Six spring hinges carry the 25 kg lid of a chest freezer. This is the fixed half of one. Datum: the pivot's height is z = 0, and the cabinet's rear face is y = 0, with y running outward.

- Cabinet: two tapped M6 holes, one above the other, at z = -70 and -180. Its rear wall ends at the rim, at z = -45.
- Pivot pin: 8 mm, at y = 20. The moving half on it is 42 mm wide.
- A seat plate, 43 mm wide, spans y = 14 to 54 with its underside at z = -43, and is held by this part.
- A 30 mm spring presses up under the seat with 810 N, on an axis at y = 34.7. Its lower cup travels between z = -176 and -198, and should be shielded at the sides.
- The pivot is pushed down with about 850 N.
- The lid's rear face swings through 75°, 20 mm from the pivot's axis.
- Room air; 2400 a year.

The pin needs support on both sides of the moving half, and the seat needs two walls to hang from. A U of 2.5 mm S235 gives both from one laser-cut blank with two folds. It is zinc plated once the seat is welded in.

The U is 48 mm wide outside and 43 mm inside. That fits the seat and leaves the moving half 0.5 mm a side. The pin's holes are 8.3 mm. Their pressure is 850 / (2 x 8 x 2.5) = 21 MPa, low for a joint that turns slowly.

Spring and pivot loads nearly cancel within the part. What remains is a couple of 810 N x 14.7 mm = 12 N m, which pulls the lower screw with under 100 N.

The cheeks run down to z = -200 and so flank the spring cup even with the lid open. The web stops at z = -48. Above it the cheeks start 9 mm out from the wall, which keeps them clear of the lid's swinging rear face.

CAD program (FreeCAD, mm):

```python
"""Hinge base."""

import FreeCAD as App
import Part
from FreeCAD import Vector

BOTTOM = 25  # the cabinet's lower edge; this, RIM and PIVOT_Z are heights above the floor
RIM = BOTTOM + 800
HINGE_W, HINGE_D, HINGE_T, HINGE_L = 48, 54, 2.5, 200
PIVOT_Y = 20
PIVOT_Z = RIM + 45
PIN_HOLE = 8.3
BASE_HOLE_Z = (-70, -180)
CLEAR = {3: 3.4, 4: 4.5, 5: 5.5, 6: 6.6, 8: 9, 10: 11}


def outline(points, w):
    """A polygon in y, z, extruded from x = -w to w; a third number rounds that corner."""
    corners = [Vector(-w, q[0], q[1]) for q in points]
    solid = Part.Face(Part.makePolygon(corners + corners[:1])).extrude(Vector(2 * w, 0, 0))
    for q in points:
        if len(q) == 3:
            corner = Vector(0, q[0], q[1])
            edges = [e for e in solid.Edges if e.CenterOfMass.distanceToPoint(corner) < 0.01]
            solid = solid.makeFillet(q[2], edges)
    return solid


def block(w, back, front, r):
    """A tall box with its two upright edges at y = back rounded."""
    box = Part.makeBox(w, front - back, 500, Vector(-w / 2, back, -250))
    edges = [e for e in box.Edges
             if abs(e.CenterOfMass.y - back) < 0.01 and abs(abs(e.CenterOfMass.x) - w / 2) < 0.01
             and abs(e.CenterOfMass.z) < 0.01]
    return box.makeFillet(r, edges)


def u_plate(w, back, front, t, side):
    """A U in plan, its web at y = back, with cheeks cut to the outline `side`."""
    outer = block(w, back, front, 2 * t)
    inner = block(w - 2 * t, back + t, front + 10, t)
    return outer.cut(inner).common(outline(side, w))


web_top = RIM - PIVOT_Z - 3
hinge = u_plate(HINGE_W, 0, HINGE_D, HINGE_T, [
    (0, -HINGE_L),
    (HINGE_D, -HINGE_L, 8),
    (HINGE_D, 14, 4),
    (9, 14, 10),
    (9, web_top, 2),
    (0, web_top),
])
holes = [Part.makeCylinder(PIN_HOLE / 2, 2 * HINGE_W, Vector(-HINGE_W, PIVOT_Y, 0), Vector(1, 0, 0))]
for z in BASE_HOLE_Z:
    holes.append(Part.makeCylinder(CLEAR[6] / 2, HINGE_T + 2, Vector(0, -1, z), Vector(0, 1, 0)))

result = hinge.cut(holes).removeSplitter()
Part.show(result)
```
